A ball screw runs down the back of a robot's upright and must be covered against chips and hands. Measure from the screw's axis, and along it from the motor's flange.

- The bearing walls are 64 mm wide and rise 32 mm above the axis. Their top corners are broken by 2 mm.
- M4 threads for the cover are in the tops of the walls, at ±15 mm, 79 and 692 mm along.
- The motor's plate is 80 mm wide and ends 12 mm along. Behind it an 80 mm wide foot, its top 28 mm below the axis, runs to 100 mm.
- The far bearing's foot ends at 745 mm.
- On one side the nut's bracket moves along the screw, up to 25 mm above the axis. That side stays open.
- On the other side a 4 mm switch lead enters close to the upright's face, 44 mm below the axis.
- The cover travels with the upright at 0.5 m/s.
- The robot runs inside a fence with a switched door. For teaching, a person may stand inside while it moves at 250 mm/s at most.

120 a year.

One side has to stay open for the nut's bracket, so the cover is an angle: a top over the walls and one leg down the closed side. A single bend in 1.5 mm DC01 makes it, and the bend also stiffens the 613 mm between its screws. The inner radius of 1.5 mm fits over the walls' broken corners.

It starts at 13 mm, 1 mm behind the wide motor plate, and ends level with the far foot at 745 mm, so it is 732 mm long. The leg stops 27 mm below the axis. That clears the 80 mm foot by 1 mm and leaves a 17 mm slot above the upright, where the switch lead goes in.

The angle keeps chips and hands off from the back and the closed side only. It is no full guard: the open side is 76 mm high from the upright to the top, enough for a hand, and a finger fits through the slot. In production the fence must keep people away. Whoever teaches inside it is warned by two stickers, one on the top for the open side and one on the leg for the slot. Each shows the sign for crushing of hands, ISO 7010 W024, and the words "Keep clear of the screw". They are 50 mm wide, so they lie flat even on the leg, which has 57 mm below its bend, and they go on between the screws after the powder coat. They only warn, and keep no hand out.

Four button-head M4 screws hold it from above, so it comes off without touching the drive. The blank is laser-cut with its 4.5 mm holes, folded, its edges broken, and powder-coated.

The part in CadQuery (millimetres):

```python
"""Lift screw cover."""

import cadquery as cq

CLEARANCE = {3: 3.4, 4: 4.5, 5: 5.5, 6: 6.6, 8: 9}
COVER_T = 1.5
DRIVE_W = 64
DRIVE_TOP = 32
FOOT_L = 44
HOUSING_L, MOTOR_WALL, BEARING_WALL, END_WALL = 100, 12, 28, 16
Y_DRIVE_SPAN = 685
Y_COVER_LEG = -27
TOP_SCREWS = [(-15, 7), (15, 7)]  # M4, across and along the drive

x, y = DRIVE_W / 2, DRIVE_TOP
z0, z1 = MOTOR_WALL + 1, Y_DRIVE_SPAN + END_WALL + FOOT_L
r = COVER_T  # inside the fold

# An angle over a drive's top and one side, screwed to its housing and its end block.
cover = (
    cq.Workplane("XY", origin=(0, 0, z0))
    .moveTo(-x, Y_COVER_LEG)
    .lineTo(-x, y - r)
    .tangentArcPoint((-x + r, y), relative=False)
    .lineTo(x, y)
    .lineTo(x, y + COVER_T)
    .lineTo(-x + r, y + COVER_T)
    .tangentArcPoint((-x - COVER_T, y - r), relative=False)
    .lineTo(-x - COVER_T, Y_COVER_LEG)
    .close()
    .extrude(z1 - z0)
)

# Clearance holes
places = [(px, pz + z) for z in (HOUSING_L - BEARING_WALL, Y_DRIVE_SPAN) for px, pz in TOP_SCREWS]
cover = (
    cover.copyWorkplane(cq.Workplane("XZ"))
    .pushPoints(places)
    .circle(CLEARANCE[4] / 2)
    .cutThruAll()
)

# after coating, a warning sticker goes on the top and one on the leg
result = cover
```
